All lines enter a robot's base through this piece, which covers a window 100 mm wide and 140 mm high with 10 mm corners; seen from behind and measured from its centre, M4 holes are tapped 56.5 mm to each side, at mid-height and 77.5 mm above and below. It holds two M32 cable glands (nuts 36 mm across flats), two M14 air unions (17 mm), an M22 network socket (26 mm), and a signal socket with a 15 mm barrel and a 24 mm square flange for M2 screws on an 18 mm square; under the power gland's nut sits a bracket that reaches 20 mm outward from the gland's axis. The power cable carries 220 V, so the panel must be earthed: its screws bond it to the earthed base, which is bare of paint round their holes. Cables tug at it now and then in a dry hall, and 1,000 a year are needed.

Nuts, a bracket and spanners must all find room within the window, so the fittings stand in two columns, 27.5 mm to each side of the middle. The bracket then ends at 47.5 mm, inside the window's 50.

The heavy glands are lowest, 45 mm below the centre, so their cables hang clear of the rest. The air unions follow at 5 mm above it and the sockets at 44.5 mm.

The panel is 1.9 mm steel DC01, laser cut and powder coated, 123 by 165 mm with 5 mm corners. Its back is masked from the powder round the six screw holes, so that the screws press bare steel onto the base and earth the panel. It laps the window by 11.5 mm at the sides and 12.5 mm above and below. Holes for the fittings are 0.3 mm over their threads, and the six screw holes are 4.5 mm. The signal socket's four M2 threads are tapped straight into the sheet, nearly five turns, which saves loose nuts.

CAD program (build123d, mm):

```python
"""Rear panel."""

from build123d import *

CLEAR = {2: 2.4, 3: 3.4, 4: 4.5, 5: 5.5, 6: 6.6, 8: 9}  # clearance holes
SHEET = 1.9
PANEL_W, PANEL_H, PANEL_R = 123, 165, 5
PANEL_SCREWS = [(u, v) for u in (-56.5, 56.5) for v in (-77.5, 0, 77.5)]
PANEL_COLUMN = 27.5
GLAND_AT = [(-PANEL_COLUMN, -45), (PANEL_COLUMN, -45)]
REAR_AIR_AT = [(-PANEL_COLUMN, 5), (PANEL_COLUMN, 5)]
SIGNAL_AT, NETWORK_AT = (-PANEL_COLUMN, 44.5), (PANEL_COLUMN, 44.5)
GLAND_THREAD = 32
AIR_THREAD = 14
NETWORK_THREAD = 22
SIGNAL_BARREL = 15
SIGNAL_PITCH = 18
PANEL_PLAY = 0.3
SIGNAL_SCREWS = [(SIGNAL_AT[0] + u * SIGNAL_PITCH / 2, SIGNAL_AT[1] + v * SIGNAL_PITCH / 2) for u in (-1, 1) for v in (-1, 1)]
UP = (Align.CENTER, Align.CENTER, Align.MIN)


def rear_panel_flat():
    with BuildSketch() as flat:
        RectangleRounded(PANEL_W, PANEL_H, PANEL_R)
        with Locations(*PANEL_SCREWS):
            Circle(CLEAR[4] / 2, mode=Mode.SUBTRACT)
        for places, thread in ((GLAND_AT, GLAND_THREAD), (REAR_AIR_AT, AIR_THREAD), ([SIGNAL_AT], SIGNAL_BARREL), ([NETWORK_AT], NETWORK_THREAD)):
            with Locations(*places):
                Circle((thread + PANEL_PLAY) / 2, mode=Mode.SUBTRACT)
    return flat.sketch


with BuildPart() as panel:
    extrude(rear_panel_flat(), amount=SHEET)
    with Locations(*SIGNAL_SCREWS):  # M2
        Cylinder(1, SHEET, align=UP, mode=Mode.SUBTRACT)

result = panel.part
```
